The eyebrow of a robotic face, which must show surprise or a frown from across a foyer.

- It sits on a 3 mm shaft that stands 3.3 mm out of the forehead, square to it. The shaft has a flat 1 mm from its axis, facing sideways along the level brow.
- The shaft swings it through about 50° at up to 500°/s. Its servo can stall at 0.18 N m if an end is caught.
- Round the shaft the forehead falls away about as a ball of 62 mm radius does. Toward the nose it is flatter: 18 mm from the shaft and slightly above it, it has fallen about 1.9 mm, where the ball falls 2.7. The brow must not rub on it anywhere in the swing.
- It belongs to an eye 37 mm across, whose centre is 36.5 mm below the shaft, and should look as wide as that eye.
- No fastening may show from the front.
- Indoors; visitors may touch it.
- Four a year, two per face.

A small curved part at four a year suits resin printing, and paint gives it the dark colour that reads at a distance.

The bar is 6.5 mm wide and 3 mm thick. It is arched to a 36 mm radius and 35 mm long between the middles of its ends, close to the eye's 37. Its underside is part of a ball of 62 mm radius, centred on the shaft's axis. Over a true ball the gap would therefore stay near 1.2 mm at every angle; a flat bar would have to stand further off at its ends. Toward the nose the forehead is flatter, and there the raised inner end clears it by only 1.2 - (2.7 - 1.9) = 0.4 mm. Print errors and paint must stay within that, and so must any tilt: until the glue sets, the play in the hole lets the ends tip by 2 × 0.08 / 2.1 × 18 = 1.4 mm. So let the servo hold the inner end fully raised, and glue the brow with a 0.4 mm shim under that end. Once the glue has set, take the shim out and swing the brow slowly through its whole range.

The shaft enters a blind D-shaped hole from behind, with 0.08 mm of play for glue and 0.8 mm of resin left over it, so nothing shows. The flat sets the angle. The shaft is held over 2.1 mm. At stall the glue alone would carry 180 / (π × 3 × 2.1 × 1.5) = 6 MPa, and the flat backs it. Beside the hole the bar bends at about 10 MPa.

CAD program (CadQuery, mm):

```python
"""Brow. An arched bar, dished to the forehead; z is its shaft."""

import math
import cadquery as cq

STUB_D, STUB_FLAT = 3, 1  # every small shaft is a 3 mm D, its flat 1 from the axis
BROW_SPAN = 35
BROW_W = 6.5
BROW_T = 3
BROW_ARC = 36
BROW_CURVE = 62
BROW_GAP = 1.2


def d_hole(depth, play=0.0):
    """The hole for a 3 mm D shaft; the flat faces +x."""
    r, flat = STUB_D / 2 + play, STUB_FLAT + play
    y = math.sqrt(r * r - flat * flat)
    return cq.Workplane("XY").moveTo(flat, y).threePointArc((-r, 0), (flat, -y)).close().extrude(depth)


half = math.degrees(math.asin(BROW_SPAN / 2 / BROW_ARC))
side = 60 * math.tan(math.radians(half))
arc = cq.Workplane("XY", origin=(0, -BROW_ARC, -6))
forehead = cq.Workplane("YZ", origin=(0, 0, BROW_GAP - BROW_CURVE))

brow = (
    arc.circle(BROW_ARC + BROW_W / 2)
    .circle(BROW_ARC - BROW_W / 2)
    .extrude(14)
    .intersect(arc.polyline([(0, 0), (side, 60), (-side, 60)]).close().extrude(14))
    .intersect(forehead.sphere(BROW_CURVE + BROW_T))
    .cut(forehead.sphere(BROW_CURVE))
    .cut(d_hole(BROW_GAP + BROW_T - 0.8, 0.08))
)

result = brow
```
